- Job: outer body of a laboratory reflux condenser. It holds vapour round a water-cooled coil, carries every other piece and is gripped by a stand clamp. The coil must be visible.
- Datum: centre of the lower end, Z up, water ports toward +X.
- Lower neighbour at Z 0: glass tube, 40 mm outside, 36.8 mm bore. It is fused on last.
- Upper neighbour at Z 239: glass neck, 34.3 mm outside and 31.0 mm inside at the seam, its wall leaning inward at 18.4° to the axis.
- The coil enters from below and reaches 16 mm from the axis. Its two tube ends, 7 mm outside and 4.6 mm bore, stop 16.6 mm from the axis at Z 196.5 and 224.5.
- Outside each port a hose connection, 14 mm across with a 10 mm bore, starts 23.5 mm from the axis.
- Load: a hose pulled off puts about 500 N mm on the upper port.
- Vapour up to 200 °C, solvents, acids other than hydrofluoric and hot phosphoric. 2,000 a year.

The coil has to pass in from below, so the lower end stays at its full 36.8 mm bore and only the top is shouldered. Clear borosilicate glass 3.3 shows the coil, resists the liquids and fuses to its neighbours. Tube of 40 × 1.6 mm is shaped on a glass lathe. The shoulder is rounded 14 mm outside and 12.4 mm inside, which keeps the wall even.

Each port is a ring seal. The wall is melted onto the coil's tube end from outside and blown through. Inside, a short 7 mm stub meets the tube and joins the wall with a 1.2 mm fillet. Outside, a 14 mm rim rises to 23.5 mm from the axis with a 3 mm fillet, because the hose pull bends the wall there. At the rim's 14/10 mm section 500 N mm gives 2.5 MPa; the thin wall around it sees more and needs a test. The water passage widens from 4.6 to 10 mm in a smooth funnel.

CAD program (CadQuery, mm):

```python
"""Jacket. Z counts from the condenser's lower tip: the brief's datum, the jacket's lower end, is at Z 81 here."""

from math import acos, atan, cos, hypot, radians, sin, tan
import cadquery as cq

JOINT_L = 32
TIP_L = 7
HEIGHT = 377
JACKET_D, TOP_NECK_D = 40, 33
WALL = 1.6
TOP_SHOULDER = (311.5, 322)  # from, to
CONE_Z, THROAT_Z = TIP_L + JOINT_L, HEIGHT - JOINT_L
CONE_SHANK, SOCKET_SHANK = 42, 25  # keep the flame of the two body seams off the ground faces
CONE_SEAM_Z, SOCKET_SEAM_Z = CONE_Z + CONE_SHANK, THROAT_Z - SOCKET_SHANK
LOW_PORT_Z, TOP_PORT_Z = 277.5, 305.5
SEAL_FILLET = 1.2
ROOT_X, ROOT_D, ROOT_BORE, ROOT_FILLET = 23.5, 14, 10, 3  # the blown-out rim that takes the barb
TUBE_D = 7
TUBE_WALL = 1.2
BEND_R = 1.5 * TUBE_D  # the tightest bend
COIL_R = 12
CURL_ANGLE, CURL_TILT = 124, 35  # the outlet climbs round the central tube, then turns square to the wall
SWING, CLIMB = radians(CURL_ANGLE - 90), radians(CURL_TILT)
REACH, SQUARING = BEND_R + BEND_R / sin(SWING), BEND_R * tan(acos(cos(SWING) * cos(CLIMB)) / 2)  # to the outlet's last corner, and from it
SEAL_X = REACH * cos(CLIMB) + SQUARING - COIL_R  # where both tubes meet the seals
TOP_SLANT = atan((JACKET_D - TOP_NECK_D) / 2 / (TOP_SHOULDER[1] - TOP_SHOULDER[0]))
TOP_INSIDE = [z - WALL * tan(TOP_SLANT / 2) for z in TOP_SHOULDER]
SEAM_R = JACKET_D / 2 - (SOCKET_SEAM_Z - TOP_SHOULDER[0]) * tan(TOP_SLANT)
SEAM_OUT, SEAM_IN = (SEAM_R, SOCKET_SEAM_Z), (SEAM_R - WALL / cos(TOP_SLANT), SOCKET_SEAM_Z)
JACKET_OUT = [(JACKET_D / 2, CONE_SEAM_Z), (JACKET_D / 2, TOP_SHOULDER[0], 14), SEAM_OUT]
JACKET_IN = [(JACKET_D / 2 - WALL, CONE_SEAM_Z), (JACKET_D / 2 - WALL, TOP_INSIDE[0], 14 - WALL), SEAM_IN]
FUNNEL = [(TUBE_D / 2 - TUBE_WALL, SEAL_X - 1), (TUBE_D / 2 - TUBE_WALL, SEAL_X + 1, 2), (ROOT_BORE / 2, ROOT_X - 2, 3), (ROOT_BORE / 2, ROOT_X)]
WALL_X = JACKET_D / 2 - WALL + 0.2  # within the glass of the wall, across the full width of rim and tube


def turned(points):
    """A closed profile, turned about Z."""
    corners = [p[:2] for p in points]
    sketch = cq.Sketch().polygon([*corners, corners[0]])
    for r, z, rounding in (p for p in points if len(p) == 3):
        sketch = sketch.reset().vertices(cq.selectors.NearestToPointSelector((r, z, 0))).fillet(rounding)
    return cq.Workplane("XZ").placeSketch(sketch.reset()).revolve(360, (0, 0, 0), (0, 1, 0))


def filled(points):
    """All that lies between a profile and its axis."""
    return turned([*points, (0, points[-1][1]), (0, points[0][1])])


part = turned(JACKET_OUT + JACKET_IN[::-1]).rotate((0, 0, 0), (0, 0, 1), 180)
funnel = filled(FUNNEL).rotate((0, 0, 0), (0, 1, 0), 90)

for port_z in (LOW_PORT_Z, TOP_PORT_Z):
    for x, d, rounding in ((ROOT_X, ROOT_D, ROOT_FILLET), (SEAL_X - 1, TUBE_D, SEAL_FILLET)):  # outside, inside
        stub = cq.Workplane("YZ", origin=(x, 0, port_z)).circle(d / 2).extrude(WALL_X - x)
        part = part.union(stub)
        # the seam where the stub meets the wall
        part = (
            part.edges("%BSPLINE")
            .filter(lambda e: abs(hypot(e.startPoint().y, e.startPoint().z - port_z) - d / 2) < 0.01)
            .fillet(rounding)
        )
    part = part.cut(funnel.translate((0, 0, port_z)))
    part = part.cut(cq.Workplane("YZ", origin=(0, 0, port_z)).circle(TUBE_D / 2 + SEAL_FILLET).extrude(SEAL_X))

result = part
```
